Cooling air enters an outdoor robot through a slotted grille in its upright flank and a 112 mm hole in the panel behind, and this part sits between that panel and a 120 mm square, 25 mm thick fan, keeping rain out and holding the dust filter. From the fan's axis, four M4 screws at 105 × 105 mm clamp panel, part and fan together, with up to 45 mm of depth free between panel and fan. The filter comes in a drawer 116 long, 97 high and 7.4 thick, with a sprung barb 0.9 high above and below, 36 ahead of its middle; it must slide out toward the robot's nose without tools and stay put while driving, and we build 100 robots a year.

Blades, a slot and catch notches in one piece would need a costly mould for 100 a year, so I print it in nylon powder. That also needs no supports between the blades.

The block is 120 mm square and 23 deep. The first 15 mm hold ten blades, 1.4 thick and 10 apart, that rise inward at 45°. Each covers 17 mm of height, so neighbours overlap by 7: rain driven in level hits a blade and runs out again. Over the same depth the throat narrows from 112 to 100 mm.

The last 8 mm are a recess for the drawer, 97.6 high, closed at the back by a 4 mm wall and open toward the nose. The fan's frame keeps the drawer in from the inner side. A shallow notch above and below takes the barbs. They have to give by 0.6 mm to come out, and they hold the drawer against the end wall.

The part in OpenSCAD (millimetres):

```openscad
// Fan louvre. Between the grille and the fan; z points in, y down. Behind its blades a slot opens toward the robot's nose, at +x, and takes the filter's drawer.

$fn = 96;
eps = 0.01;

CLEAR_4 = 4.5;  // clearance hole
FAN_HOLES = [for (x = [-105 / 2, 105 / 2], y = [-105 / 2, 105 / 2]) [x, y]];
BLADES_DEEP = 15;
DRAWER_LONG = 116;
DRAWER_HIGH = 97;
DRAWER_T = 7.4;
DRAWER_PLAY = 0.3;
DRAWER_X = 2;
LOUVRE_DEEP = BLADES_DEEP + DRAWER_T + 2 * DRAWER_PLAY;
CATCH_X = 36;
CATCH_HIGH = 0.6;

module oblong(wide, high, radius) {
    offset(r = radius) square([wide - 2 * radius, high - 2 * radius], center = true);
}

// A louvre's blade along x. Blades rise inward and overlap, so that rain runs out again.
module blade(y, rise, deep) {
    rotate([90, 0, 90])
        linear_extrude(120, center = true)
            polygon([[y, 0], [y + 2, 0], [y + 2 + rise, deep], [y + rise, deep]]);
}

// With a barb above and below, sloped at 30 degrees both ways. The slot's notches hold the drawer against its end.
module drawer_outline(play = 0) {
    x = CATCH_X - play / tan(30);
    y = DRAWER_HIGH / 2 + play;
    high = CATCH_HIGH + DRAWER_PLAY;
    r = 3;
    edge = concat(
        [for (a = [180:-3.75:90]) [-DRAWER_LONG / 2 + r + r * cos(a), y - r + r * sin(a)]],
        [
            [x - 1 - high / tan(30), y],
            [x - 1, y + high],
            [x + 1, y + high],
            [x + 1 + high / tan(30), y],
            [DRAWER_LONG / 2 + play, y]
        ]
    );
    polygon(concat(edge, [for (i = [len(edge) - 1:-1:0]) [edge[i][0], -edge[i][1]]]));
}

// The throat widens outward, from 100 at the drawer to 112 at the grille.
module throat() {
    slope = (112 - 100) / BLADES_DEEP;
    translate([0, 0, -eps])
        cylinder(h = BLADES_DEEP + 2 * eps, d1 = 112 + slope * eps, d2 = 100 - slope * eps, $fn = 360);
}

module blades() {
    intersection() {
        union() {
            for (y = [-36:10:54]) blade(y, -BLADES_DEEP, BLADES_DEEP);
        }
        translate([0, 0, -1]) cylinder(r = 58, h = BLADES_DEEP + 2);
    }
}

difference() {
    union() {
        difference() {
            linear_extrude(BLADES_DEEP) oblong(120, 120, 6);
            throat();
        }
        blades();
        // The frame around the drawer
        translate([0, 0, BLADES_DEEP])
            linear_extrude(LOUVRE_DEEP - BLADES_DEEP)
                difference() {
                    oblong(120, 120, 6);
                    translate([DRAWER_X, 0]) drawer_outline(DRAWER_PLAY);
                }
    }
    for (p = FAN_HOLES)
        translate([p[0], p[1], -eps]) cylinder(d = CLEAR_4, h = LOUVRE_DEEP + 2 * eps);
}
```
